We need the piece that makes a robot's two sprung drive wheels rise and fall together. Each wheel hangs on a block that slides up and down. Take the datum midway between the blocks, x across the robot, in the plane of their flat undersides. Each underside is 30 mm in x by 50 mm in y, centred at x = ±128, with M6 threads at (±120, 0) and (±136, 0). Heads of other screws, 10 mm across and 6 mm high, hang down at (±128, ±16) and must stay reachable.

When someone leans on the robot, one wheel can come off the floor. Your piece then holds that side up with 151 N, and the wheels should stay within 2 mm of level. The blocks can't tilt. There is 30 mm of free height below them. Indoor use, 2,000 a year.

The load is 151 N of shear between two ends that can't tilt, so the bending moment is zero in the middle and greatest where the ends begin.

I use a flat bar, laser-cut from 6 mm S235 and zinc plated. It is 30 mm wide, with 36 × 60 mm pads under the blocks, so 220 mm is free between the pads. The moment there is 151 × 110 = 16.6 N m, and the section of 30 × 6² / 6 = 180 mm³ sees 92 MPa. It gives about 1.2 mm. In 4 mm plate the stress would be 208 MPa, close to yield, and the give about 4 mm.

The four screw holes are 7.2 mm for M6, so the bar doesn't pull the blocks sideways on their slides. Four 12 mm holes clear the other screw heads and let a key through. Inner and outer corners have a 6 mm radius.

CAD program (build123d, mm):

```python
"""Axle beam. Its lower face is at z = 0; the blocks' undersides rest on its top, at z = 6."""

from build123d import *

def both(*points):
    """Each point and its mirror image across the robot's middle."""
    return [(side * p[0], *p[1:]) for p in points for side in (-1, 1)]


def four(x, y):
    return both((x, -y), (x, y))


GUIDE_X = 128
CARRIER_W = 30
CLAMP_Y = 16
BEAM_T, BEAM_W, BEAM_END, BEAM_HOLE = 6, 30, 60, 7.2
CAP_THREADS = both((8, 0))


def moved(points, x, y):
    return [(px + x, py + y) for px, py in points]


BEAM_SCREWS = both(*moved(CAP_THREADS, GUIDE_X, 0))


def holes(points, d):
    return [Face(Wire.make_circle(d / 2, Plane((x, y, 0)))) for x, y in points]


with BuildPart() as beam:
    with BuildSketch():
        Rectangle(2 * GUIDE_X, BEAM_W)
        with Locations(*both((GUIDE_X, 0))):
            Rectangle(CARRIER_W + 6, BEAM_END)
        fillet(vertices(), 6)
        add(holes(BEAM_SCREWS, BEAM_HOLE), mode=Mode.SUBTRACT)
        add(holes(four(GUIDE_X, CLAMP_Y), 12), mode=Mode.SUBTRACT)  # round the heads of the axle screws
    extrude(amount=BEAM_T)

result = beam.part
```
